Two identical levers turn a gripper piston's vertical stroke into the sideways travel of its jaws. Measure from the pivot, a 4.97 mm pin across a slot 11 mm wide. The piston's 4 mm cross pin moves 3.85 mm up and down from pivot height, along a line 16 mm to one side. Both levers act on that pin, side by side in a fork 4.6 mm wide. Above the pivot, the lever passes a window 16 x 6 mm, between 8.8 and 13.8 mm up. It enters a socket in the jaw, 5.65 mm along the travel and 6.2 mm wide, from 14.1 to 19.6 mm up. The jaw must move at least 7 mm, with about the force that the piston gives. Each lever takes 172 N from the cross pin, 3 cycles a second, greased. Quantity: 20,000 a year.

Equal arms of 16 mm pass the force on one to one. The swing is 13.5° each way, so the jaw moves 2 × 16 × sin 13.5° = 7.49 mm.

At 20,000 a year, metal injection moulding gives this outline, the boss and the stepped fork in one shot. The steel is 420 stainless, hardened for the rubbing at pin and socket. Only the bore and the slot are ground.

The web is 4 mm thick and clears the window. Beyond 11 mm from the pivot the arm is halved to 1.9 mm, so two levers turned opposite ways share the pin. The slot is 4.05 mm wide and open at its end, so the lever slides on from the side. Each prong is 1.9 x 2.5 mm and sees about 190 MPa near its root.

A boss 10.6 mm wide centres the lever in its slot. The tip is 5.5 mm round, to roll and slide in the socket, and cut flat on top.

CAD program (CadQuery, mm):

```python
"""Lever. The origin is mid-width on the pivot's axis, which lies along Z; up is +Y and the fork points to -X."""

from math import cos, radians, sin, sqrt, tan
import cadquery as cq

LEAD_IN = 0.3
PIVOT_X = 16
PIVOT_D = 5
LEVER_ARM, LEVER_T, LEVER_HUB_R = 16, 4, 5.5
HUB_FROM, HUB_ARC = -93, 107  # degrees of the hub between the two arms' flanks
LEVER_BOSS_D, LEVER_BOSS_W, BOSS_DRAFT = 8.5, 10.6, 1
LEVER_REACH, LEVER_ARM_W, LEVER_LAP_AT, LEVER_LAP_T = 18, 9, 11, 1.9  # forked arm
LEVER_SLOT_AT = PIVOT_X - 1  # the ground flanks run past the cross pin's deepest place
LEVER_CROOK, LEVER_CORNER = 2, 0.8
TIP_D, TIP_NECK, TIP_CROWN, TIP_BLEND = 5.5, 3.4, 2, 1.6
LEVER_PLAY = 0.05
CROSS_PIN_D = 4


def hub_point(t):
    """Point on the hub's arc, from its start at 0 to its end at 1."""
    angle = radians(HUB_FROM + t * HUB_ARC)
    return LEVER_HUB_R * cos(angle), LEVER_HUB_R * sin(angle)


def upright_edges(x, y, dx, dy):
    """Selects the plate's upright edges within dx and dy of a place in its outline."""
    return cq.selectors.BoxSelector((x - dx, y - dy, -1), (x + dx, y + dy, 1))


half = LEVER_ARM_W / 2
neck_h = LEVER_ARM - sqrt(TIP_D**2 - TIP_NECK**2) / 2
crown_h = LEVER_ARM + TIP_CROWN
crown_x = sqrt((TIP_D / 2) ** 2 - TIP_CROWN**2)
slot_w = CROSS_PIN_D + LEVER_PLAY

# The bell crank at mid stroke, about its pivot
lever = (
    cq.Workplane("XY")
    .moveTo(*hub_point(0))
    .threePointArc(hub_point(0.5), hub_point(1))
    .lineTo(TIP_NECK / 2, neck_h)
    .threePointArc((TIP_D / 2, LEVER_ARM), (crown_x, crown_h))
    .lineTo(-crown_x, crown_h)
    .threePointArc((-TIP_D / 2, LEVER_ARM), (-TIP_NECK / 2, neck_h))
    .lineTo(-half, half)
    .lineTo(-LEVER_REACH, half)
    .lineTo(-LEVER_REACH, -half)
    .close()
    .extrude(LEVER_T / 2, both=True)
)
lever = lever.edges("|Z").edges(upright_edges(0, neck_h, TIP_D / 2, 1)).fillet(TIP_BLEND)
lever = lever.edges("|Z").edges(upright_edges(-half, half, 0.5, 0.5)).fillet(LEVER_CROOK)
lever = lever.edges("|Z and <X").fillet(LEVER_CORNER)

slot = (
    cq.Workplane("XY")
    .center(-LEVER_REACH, 0)
    .slot2D(2 * (LEVER_REACH - LEVER_SLOT_AT) + slot_w, slot_w)
    .extrude(LEVER_T, both=True)
)
lever = lever.cut(slot)
lever = lever.edges("|Z").edges(upright_edges(-LEVER_REACH, 0, 1, slot_w / 2 + 0.5)).chamfer(LEAD_IN)

end_d = LEVER_BOSS_D - LEVER_BOSS_W * tan(radians(BOSS_DRAFT))
boss = (
    cq.Workplane("XZ")
    .polyline([
        (0, -LEVER_BOSS_W / 2),
        (end_d / 2 - LEAD_IN, -LEVER_BOSS_W / 2),
        (end_d / 2, -LEVER_BOSS_W / 2 + LEAD_IN),
        (LEVER_BOSS_D / 2, 0),
        (end_d / 2, LEVER_BOSS_W / 2 - LEAD_IN),
        (end_d / 2 - LEAD_IN, LEVER_BOSS_W / 2),
        (0, LEVER_BOSS_W / 2),
    ])
    .close()
    .revolve(360, (0, 0), (0, 1))
)
pivot_hole = cq.Workplane("XY").circle(PIVOT_D / 2).extrude(LEVER_BOSS_W, both=True)
lever = lever.union(boss).cut(pivot_hole)
lever = lever.faces("<Z or >Z").edges(cq.selectors.RadiusNthSelector(0)).chamfer(LEAD_IN)

# Half lap, where the two levers cross on one pin
lap = (
    cq.Workplane("XY")
    .box(LEVER_REACH, 2 * LEVER_ARM_W, LEVER_T, centered=(False, True, False))
    .edges("|Y")
    .fillet(LEVER_CORNER)
    .translate((-LEVER_LAP_AT - LEVER_REACH, 0, LEVER_LAP_T - LEVER_T / 2))
)
result = lever.cut(lap)
```
